- Holds a hoe's rod on a slipping clutch, which yields when the hoe hits a stone.
- Datum: actuator's output face on its axis; z away from the actuator, whose housing ends at z = -2.5.
- Clutch: linings 40.5 to 54 across, bonded to both sides of this part at z = 3.5 and 11.5; it turns on a 40 mm spigot. Clutch flange and pressure plate are 54 across.
- Rod: 16 mm steel tube along +y, starting at y = 32, with a hole for an M4 locating screw at y = 40. It must come out for replacement.
- Stops: sleeves 10 across on a 46 radius, z = -2.5 to 5.5; the striker is 18 wide, centred on -y.
- Transport pin: M8 x 1 plunger on the striker, at a 46 radius.
- Loads: 34 N m at slip, 650 N on a stop.
- Soil and rain; 100 a year.

The clutch shapes the hub. An 8 mm web lies between the linings, with 55 mm recesses on both sides for flange and pressure plate, inside a 64 mm hub. So the clutch sits within the clamp's own 24 mm thickness, or nearly so.

The rod enters a 16.1 mm bore for 48 mm, ending 4.5 mm short of the recesses. A 4 mm slit opens the bore to one side, and two M5 screws pinch it shut. That side is 20 mm wide against 12 on the other, to make room for them. An M4 thread above the rod's hole takes the locating screw, which stops the hoe from turning or sliding out.

Opposite the rod a 12 mm thick tongue meets the stops. It also holds the plunger's thread, with 5 mm of metal at each side.

Bores in two directions and recesses on both faces call for milling from a 6061 block. The slit is cut last, so that the bore is finished while the block is still stiff.

The model, in FreeCAD:

```python
"""Rod clamp. Its web lies between the clutch's linings, and z = 0 is the strike actuator's flange; the rod leaves along y, and a screw into its wall clocks it."""

import math
import FreeCAD as App
import Part
from FreeCAD import Vector

CLEAR = {3: 3.4, 4: 4.5, 5: 5.5, 6: 6.6, 8: 9, 10: 11}  # ISO 273 medium
COUNTERBORE = {4: 8, 5: 9.5, 6: 11}  # for ISO 4762 heads
LEAD_IN = 0.5
CLAMP_PLAY = 0.1  # bores over their tube, which is drawn to h11
SLIT = 4
JOINT_PCD = 92
OUTPUT_RECESS = 1.5
ROD_HUB_D = 64
ROD_CLAMP_T = 24
ROD_CLAMP_L = 80
ROD_CLAMP_SIDES = (-12, 20)
ROD_OFFSET = 10.5
ROD_PINCH = [(13.5, 46), (13.5, 68)]
ROD_PINCH_SEAT = 3.5
ROD_KEY_Y = 40
CLUTCH_D = 54
CLUTCH_SPIGOT = 40
CLUTCH_FLANGE = 2
CLUTCH_WEB = 8
LINING_T = 1.5
CLUTCH_WEB_Z = CLUTCH_FLANGE + LINING_T
CLUTCH_ROOM = CLUTCH_D + 1
TONGUE_W = 18
TONGUE_T = 12
CATCH_THREAD = 8
ROD_D = 16
ROD_START = 32


def top(z):
    """A face that looks along +z."""
    return App.Placement(Vector(0, 0, z), App.Rotation())


def under(z):
    """A face that looks along -z; y changes its sign on it."""
    return App.Placement(Vector(0, 0, z), App.Rotation(Vector(1, 0, 0), 180))


def holes(part, face, spots, diameter, depth):
    for x, y in spots:
        hole = Part.makeCylinder(diameter / 2, depth, Vector(x, y, -depth))
        part = part.cut(hole.transformed(face.toMatrix()))
    return part


def counterbored(part, face, spots, size, sunk, depth):
    part = holes(part, face, spots, CLEAR[size], depth)
    return holes(part, face, spots, COUNTERBORE[size], sunk)


def seat(part, face, spots, diameter, depth):
    """A bore with its lead-in."""
    part = holes(part, face, spots, diameter, depth)
    for x, y in spots:
        cone = Part.makeCone(diameter / 2, diameter / 2 + LEAD_IN, LEAD_IN, Vector(x, y, -LEAD_IN))
        part = part.cut(cone.transformed(face.toMatrix()))
    return part


def arc(a, b, c):
    return Part.Arc(a, b, c).toShape()


def line(a, b):
    return Part.LineSegment(a, b).toShape()


def neck(side, way, radius):
    """Start, middle and end of the fillet from the hub to a straight side at x = side; way is the sign of y."""
    hub = ROD_HUB_D / 2
    x = side + math.copysign(radius, side)
    centre = Vector(x, way * math.sqrt((hub + radius) ** 2 - x**2), 0)
    start = centre * (hub / (hub + radius))
    end = Vector(side, centre.y, 0)
    middle = centre + (start + end - centre * 2).normalize() * radius
    return start, middle, end


ROD_CLAMP_FACE, TONGUE_FACE, CATCH_SPOT = ROD_CLAMP_T - OUTPUT_RECESS, TONGUE_T - OUTPUT_RECESS, [(0, -JOINT_PCD / 2)]

low, high = ROD_CLAMP_SIDES
hub = ROD_HUB_D / 2
right, left = neck(high, 1, 12), neck(low, 1, 12)
tongue_right, tongue_left = neck(TONGUE_W / 2, -1, 8.5), neck(-TONGUE_W / 2, -1, 8.5)

# hub and rod clamp, open where the tongue stands out
corner = 3
bulge = corner * math.sqrt(0.5)
end_y = ROD_CLAMP_L - corner
hub_right = arc(right[0], Vector(hub, 0, 0), tongue_right[0])
sides = [
    arc(tongue_left[0], Vector(-hub, 0, 0), left[0]),
    arc(*left),
    line(left[2], Vector(low, end_y, 0)),
    arc(Vector(low, end_y, 0), Vector(low + corner - bulge, end_y + bulge, 0), Vector(low + corner, ROD_CLAMP_L, 0)),
    line(Vector(low + corner, ROD_CLAMP_L, 0), Vector(high - corner, ROD_CLAMP_L, 0)),
    arc(Vector(high - corner, ROD_CLAMP_L, 0), Vector(high - corner + bulge, end_y + bulge, 0), Vector(high, end_y, 0)),
    line(Vector(high, end_y, 0), right[2]),
    arc(right[2], right[1], right[0]),
]
hub_front = [arc(tongue_right[0], Vector(0, -hub, 0), tongue_left[0])]
tip_right = Vector(TONGUE_W / 2, -JOINT_PCD / 2, 0)
tip_left = Vector(-TONGUE_W / 2, -JOINT_PCD / 2, 0)
tongue = [
    arc(*tongue_right),
    line(tongue_right[2], tip_right),
    arc(tip_right, Vector(0, -JOINT_PCD / 2 - TONGUE_W / 2, 0), tip_left),
    line(tip_left, tongue_left[2]),
    arc(tongue_left[2], tongue_left[1], tongue_left[0]),
]
outline = Part.Face(Part.Wire([hub_right] + hub_front + sides))
tongued = Part.Face(Part.Wire([hub_right] + tongue + sides))

lower = tongued.extrude(Vector(0, 0, TONGUE_T)).translated(Vector(0, 0, -OUTPUT_RECESS))
upper = outline.extrude(Vector(0, 0, ROD_CLAMP_T - TONGUE_T)).translated(Vector(0, 0, TONGUE_FACE))
part = lower.fuse(upper).removeSplitter()

part = holes(part, top(TONGUE_FACE), CATCH_SPOT, CATCH_THREAD, TONGUE_T)
part = holes(part, under(-OUTPUT_RECESS), [(0, 0)], CLUTCH_ROOM, OUTPUT_RECESS + CLUTCH_WEB_Z)
part = holes(part, top(ROD_CLAMP_FACE), [(0, 0)], CLUTCH_ROOM, ROD_CLAMP_FACE - CLUTCH_WEB_Z - CLUTCH_WEB)
part = seat(part, under(CLUTCH_WEB_Z), [(0, 0)], CLUTCH_SPIGOT, CLUTCH_WEB)
rod_face = App.Placement(Vector(0, ROD_CLAMP_L, ROD_OFFSET), App.Rotation(Vector(1, 0, 0), -90))
part = seat(part, rod_face, [(0, 0)], ROD_D + CLAMP_PLAY, ROD_CLAMP_L - ROD_START)

slit_y = ROD_START + 6
slit_low, slit_high = ROD_OFFSET - SLIT / 2, ROD_OFFSET + SLIT / 2
a = Vector(0, slit_y + SLIT / 2, slit_low)
b = Vector(0, ROD_CLAMP_L + 1, slit_low)
c = Vector(0, ROD_CLAMP_L + 1, slit_high)
d = Vector(0, slit_y + SLIT / 2, slit_high)
slit = Part.Wire([line(a, b), line(b, c), line(c, d), arc(d, Vector(0, slit_y, ROD_OFFSET), a)])
part = part.cut(Part.Face(slit).extrude(Vector(high + 1, 0, 0)))

part = counterbored(part, top(ROD_CLAMP_FACE), ROD_PINCH, 5, ROD_PINCH_SEAT, ROD_CLAMP_FACE - ROD_OFFSET)
part = holes(part, top(ROD_OFFSET), ROD_PINCH, 5, ROD_OFFSET + OUTPUT_RECESS)
part = holes(part, top(ROD_CLAMP_FACE), [(0, ROD_KEY_Y)], 4, ROD_CLAMP_FACE - ROD_OFFSET)

result = part.removeSplitter()
Part.show(result)
```
